Webbing straps hold the user's legs and feet in a walking exoskeleton. Their ends are screwed down, and webbing under a screw head creeps and works loose. Design the piece that goes between.

- On the feet: 2 mm of webbing, 1 mm of rubber and 1 mm of sheet metal lie on a solid plate. An M5 button-head screw (head 9.5 mm) comes from outside.
- On the leg cuffs: two layers of 2 mm webbing lie on a metal shell, whose outside is rounded there to a radius of 53 mm on the thigh and 27 mm on the shank. An M4 screw comes from inside, with its nut (7 mm across flats) outside.
- All layers above plate or shell have 7.5 mm holes. The narrowest strap is 25 mm wide.
- Screw tension up to 3 kN; strap pull up to 100 N at each fixing.
- One piece for both places. It lies near skin and clothes.
- 240 a year.

Both stacks are 4 mm thick, so one flanged bush serves feet and cuffs. Its sleeve is 4 mm long under the flange and stands on the metal below. The screw then tightens on metal, and the webbing is held without being crushed.

The sleeve is 7.2 mm outside, to drop into the 7.5 mm holes, and 5.2 mm inside, to pass the M5 screw. That leaves 19.5 mm², and 3 kN makes 154 MPa, which 6061-T6 bears. On the rounded shells the flat end first touches at two spots. On the shank's 27 mm radius it beds in by about 0.1 mm as the nut is tightened, until some 11 mm² bear at the metal's yield of about 275 MPa; that does no harm.

The M4 nut can't bear on the flange itself. Its bearing face may be only 5.9 mm across, which leaves 6.1 mm² round the bore, and 3 kN makes 490 MPa there: the nut would sink in. So a steel M4 washer, 9 mm across, goes under each cuff nut; that spreads the load over 42 mm², at 71 MPa. The washer is 0.8 mm thick, and the 16 mm screw still stands 1.3 mm out of the nut.

The flange is 15 mm across and 1.5 mm thick. It overlaps the hole by 3.75 mm all round, 3.25 mm of it flat, so the webbing can't pull over it, and it stays well inside a 25 mm strap. Being round and plain, the bush is turned from bar; anodising keeps it from marking cloth. Square corners on the flange's rim could scratch skin and catch clothes, so both are rounded by 0.5 mm.

The part in CadQuery (millimetres):

```python
"""Strap bush. Its flange holds the webbing, and its sleeve lets the screw be tightened on metal.
On the cuffs, a steel M4 washer goes between nut and flange."""

import cadquery as cq

DECK_T = 1
MAT_T = 1
WEBBING_T = 2
STRAP_HOLE, STRAP_BUSH_D, STRAP_BUSH_BORE, STRAP_BUSH_FLANGE = 7.5, 15, 5.2, 1.5
STRAP_BUSH_EDGE = 0.5  # rounds both corners of the flange's rim, which lies near skin and clothes
STRAP_BUSH_L = DECK_T + MAT_T + WEBBING_T + STRAP_BUSH_FLANGE

result = (
    cq.Workplane("XY")
    .circle(STRAP_BUSH_D / 2)
    .extrude(STRAP_BUSH_FLANGE)
    .edges("%CIRCLE")
    .fillet(STRAP_BUSH_EDGE)
    .faces(">Z")
    .workplane()
    .circle((STRAP_HOLE - 0.3) / 2)
    .extrude(STRAP_BUSH_L - STRAP_BUSH_FLANGE)
    .faces(">Z")
    .workplane()
    .hole(STRAP_BUSH_BORE)
)
```
